The three larger kinds of chessman in a robot's set need a soft pad under the base, so that they stand quietly and don't scratch the board; one pad must suit all three. Centred on the man's axis, the base is a flat ring, by diameter 21 mm inside and 24.4 mm outside on the bishop, 22.6 and 26 mm on the queen, 23 and 26.4 mm on the king, with a closed magnet housing in the middle of the hole. The magnet holds the man to a steel sheet 2 mm below the board's surface, so every bit of pad thickness weakens its hold, and with ten men of these kinds in a set, 200,000 pads are needed a year.

Two of the three bases settle the diameter. The pad must lap over the king's 23 mm hole and stay inside the bishop's 24.4 mm face. At 24 mm it covers the king's rim by 0.5 mm all round and stops 0.2 mm short of the bishop's edge, so one size serves all three and nobody has to sort pads at the bench.

I keep it at 0.5 mm, because the felt adds directly to the gap between magnet and steel.

It is a plain disc of self-adhesive felt, cut with a steel-rule die. That die is cheap, and a round pad needs no turning into place.

The model, in build123d:

```python
"""Large felt."""

import math
from build123d import *

FELT = 0.5
FELT_LARGE = 24


def level(z):
    return Plane.XY.offset(z)


def post(plane, at, d, height, draft=0.0):
    """A round post from the plane, either way; it narrows by the draft, or widens if that is negative."""
    foot = Plane(plane.from_local_coords(at), x_dir=plane.x_dir, z_dir=plane.z_dir * math.copysign(1, height))
    far = d / 2 - abs(height) * math.tan(math.radians(draft))
    return Solid.make_cone(d / 2, far, abs(height), foot) if draft else Solid.make_cylinder(d / 2, abs(height), foot)


d = FELT_LARGE

with BuildPart() as felt:
    add(post(level(0), (0, 0), d, FELT))

result = felt.part
```
